Carries a robot's head: it stands on the servo that turns the neck and holds the one that nods.

Datum: centre of the turning servo's horn, z up, x forward.
- Lower horn: face at z = 0, 28 mm across, four M2.5 threads on a 22 mm circle at 45°.
- Upper horn: axis along y at z = 140, its face at y = -27 looking toward -y, with the same four threads. The servo's body lies on the other side, from y = -20, and reaches down to z = 127.5.
- A sleeve surrounds the post from z = 8 to 113; above z = 54 it is 33.6 mm wide inside in x and 71.6 in y, and below that it widens into a dome. It is screwed on from the -y side, with two M3 screws at x = 0, z = 84 and 100.
- Leads pass beside the post inside the sleeve, at y = 14 to 32.
- Load: each servo gives 8.4 N m at most.
- Number: 20 a year.

The two horns stand at a right angle and 27 mm out of line, so the post is an angle: a foot on the lower horn, and an upright that passes beside the leads. I mill it from 7075 in one piece, from three sides.

The foot is 5 mm thick and the upright 6. Both are 29 mm wide, which leaves 3.5 mm of metal outside the 22 mm screw circle and fits the sleeve. The top is rounded about the upper horn. The screws pass 2.9 mm holes at both ends.

A window of 14 × 52 mm takes about 12 g out of the upright. The two bars beside it are then the weakest place: 15 mm of width, 6 thick. A sideways tilt at the servo's peak gives 8,400 / (15 × 6² / 6) = 93 MPa, far below what 7075 bears. Above the window two M3 threads take the sleeve.

The part in build123d (millimetres):

```python
"""Neck post."""

import math
from collections import namedtuple
from build123d import *

X, Y, Z = Vector(1, 0, 0), Vector(0, 1, 0), Vector(0, 0, 1)
NECK_YAW_Z = 364
NECK_Z = 504
Thread = namedtuple("Thread", "head high pitch clear")
METRIC = {2: Thread(3.8, 2, 0.4, 2.4), 2.5: Thread(4.5, 2.5, 0.45, 2.9), 3: Thread(5.5, 3, 0.5, 3.4), 4: Thread(7, 4, 0.7, 4.5), 5: Thread(8.5, 5, 0.8, 5.5), 6: Thread(10, 6, 1, 6.6), 8: Thread(13, 8, 1.25, 9)}
ROOT = 6.5  # inside corners of milled links
FOUR = (45, 135, 225, 315)
SERVO = (-52.5, 12.5, 20, 40)  # from, to, half width, depth
HORN_H = 7
HORN_CIRCLE = 22


def polar(radius, angle):
    return radius * math.cos(math.radians(angle)), radius * math.sin(math.radians(angle))


def circle_of(diameter, angles, z=0.0):
    """Places on a bolt circle."""
    return [Pos(*polar(diameter / 2, a), z) for a in angles]


def facing(at, axis, x=None):
    """A place whose z points along axis."""
    return Plane(at, z_dir=axis, x_dir=x or (Y if abs(Vector(axis).X) > 0.9 else X)).location


def outline(*corners):
    """A flat polygon; a third number rounds that corner."""
    spots, edges = [], []
    for k, (u, v, *radius) in enumerate(corners):
        here = Vector(u, v)
        a, b = ((Vector(*n[:2]) - here).normalized() for n in (corners[k - 1], corners[(k + 1) % len(corners)]))
        half, r = math.radians(a.get_angle(b)) / 2, sum(radius)
        spots.append((here + a * (r / math.tan(half)), here + (a + b).normalized() * (r / math.sin(half) - r), here + b * (r / math.tan(half))))
    for this, following in zip(spots, spots[1:] + spots[:1]):
        edges += [Edge.make_three_point_arc(*this)] if (this[0] - this[2]).length > 1e-6 else []
        edges += [Edge.make_line(this[2], following[0])] if (this[2] - following[0]).length > 1e-6 else []
    return Face(Wire(edges))


def panel(u0, u1, v0, v1, r=0):
    return outline((u0, v0, r), (u1, v0, r), (u1, v1, r), (u0, v1, r))


def both_sides(*corners):
    """Corners and their mirror images across u = 0."""
    return [*corners, *((-u, *rest) for u, *rest in corners[::-1])]


def laid(axis, level, sketch):
    """A sketch across an axis: its u and v are y and z across X, x and z across Y, x and y across Z."""
    return Pos(axis * level) * ((Plane.YZ if axis == X else Plane.XZ if axis == Y else Plane.XY) * sketch)


def along(axis, a, b, sketch, mode=Mode.ADD):
    """Extrudes a sketch from a to b."""
    extrude(laid(axis, a, sketch), amount=b - a, dir=axis, mode=mode)


def spot(axis, level, u, v):
    """The point of a sketch that lies across an axis, at a level along it."""
    return Vector(level, u, v) if axis.X else Vector(u, level, v) if axis.Y else Vector(u, v, level)


def spots(out, level, points):
    """Places on a face that looks toward out."""
    return [facing(spot(out, level, u, v), out) for u, v, *_ in points]


def rod(d, a, b, axis=Z, at=(0, 0, 0)):
    """A round body from a to b along an axis."""
    return Solid.make_cylinder(d / 2, abs(b - a), Plane(Vector(at) + Vector(axis) * min(a, b), z_dir=axis))


def drilled(d, depth):
    """A plain hole from z = 0 down."""
    return rod(d, -depth, 0)


def cut(tool, places=(Pos(),)):
    """Takes a tool body, or a list of them, out of the part that is being built, once at each place."""
    add([place * body for place in places for body in (tool if isinstance(tool, list) else [tool])], mode=Mode.SUBTRACT)


NECK_PITCH_SERVO = facing((0, -SERVO[3] / 2 - HORN_H, 0), -Y, -Z)
COWL_SCREWS = ((0, 84), (0, 100))

face, top, half = NECK_PITCH_SERVO.position.Y, NECK_Z - NECK_YAW_Z, HORN_CIRCLE / 2 + 3.5
with BuildPart() as post:
    along(Y, face - 6, face, outline(*both_sides((half, 0), (half, top + half, half))))
    along(Z, 0, 5, outline((-half, face), (half, face), (half, half, 6), (-half, half, 6)))
    along(Y, face - 6, face, panel(-7, 7, 18, 70, ROOT), Mode.SUBTRACT)
    cut(drilled(METRIC[2.5].clear, 5), circle_of(HORN_CIRCLE, FOUR, 5))
    cut(drilled(METRIC[2.5].clear, 6), [Pos(0, 0, top) * NECK_PITCH_SERVO * p for p in circle_of(HORN_CIRCLE, FOUR, 6)])
    cut(drilled(3, 6), spots(Y, face, COWL_SCREWS))

result = post.part
```
